Laboratories match each DNA microarray to its data file by a number on the slide. Design the piece that carries this number.

- It goes on the probe face of a clear glass slide, 25 mm wide and 1 mm thick, and so marks that face.
- Room, measured from the slide's end and one long edge: 2 to 15 mm along, 2 to 23 mm across. Holders and the hybridisation chamber's gasket use the surface beyond.
- The slide must still enter a 1.5 mm slot; its own thickness can reach 1.025 mm.
- Content: ten digits as Code 128, with 10 clear modules at each end, different on every slide.
- The probes are already in place, so fitting may use no heat, solvent or wet glue.
- It must stay on and stay readable after 18 hours at 70 °C in wet surroundings and a wash in salt buffer with detergent.
- Yearly need: 50,000.

Dry fitting calls for a self-adhesive label, and clear glass calls for an opaque white ground behind the bars. White polyester film suits the wet heat better than paper, which would soak and swell. The adhesive's hold after 18 hours still has to be tested.

Code 128 needs 90 modules for ten digits, and 110 with its clear ends. At 0.17 mm each that is 18.7 mm, so the label is 19 mm long and leaves 1 mm a side in the 21 mm room. Its 8 mm width fits the 13 mm available along the slide, with space for placing error.

Film and adhesive together are 0.1 mm thick. On the thickest slide that makes 1.125 mm, well inside the slot.

The labels are kiss-cut on a roll with a steel-rule die, then printed one by one by thermal transfer. The R1 corners let the waste strip away without tearing and give the wash no sharp corner to lift.

The model, in build123d:

```python
"""Barcode label.

Origin: middle of the adhesive face, 7.7 mm from the slide's end and 12.5 mm from its long edge.
X runs along the slide, Y across it, Z away from the glass.
"""

from build123d import *

LABEL_L, LABEL_W = 8, 19
LABEL_R = 1
LABEL_T = 0.1  # film and adhesive together

with BuildPart() as label:
    with BuildSketch():
        RectangleRounded(LABEL_L, LABEL_W, LABEL_R)
    extrude(amount=LABEL_T)

result = label.part
```
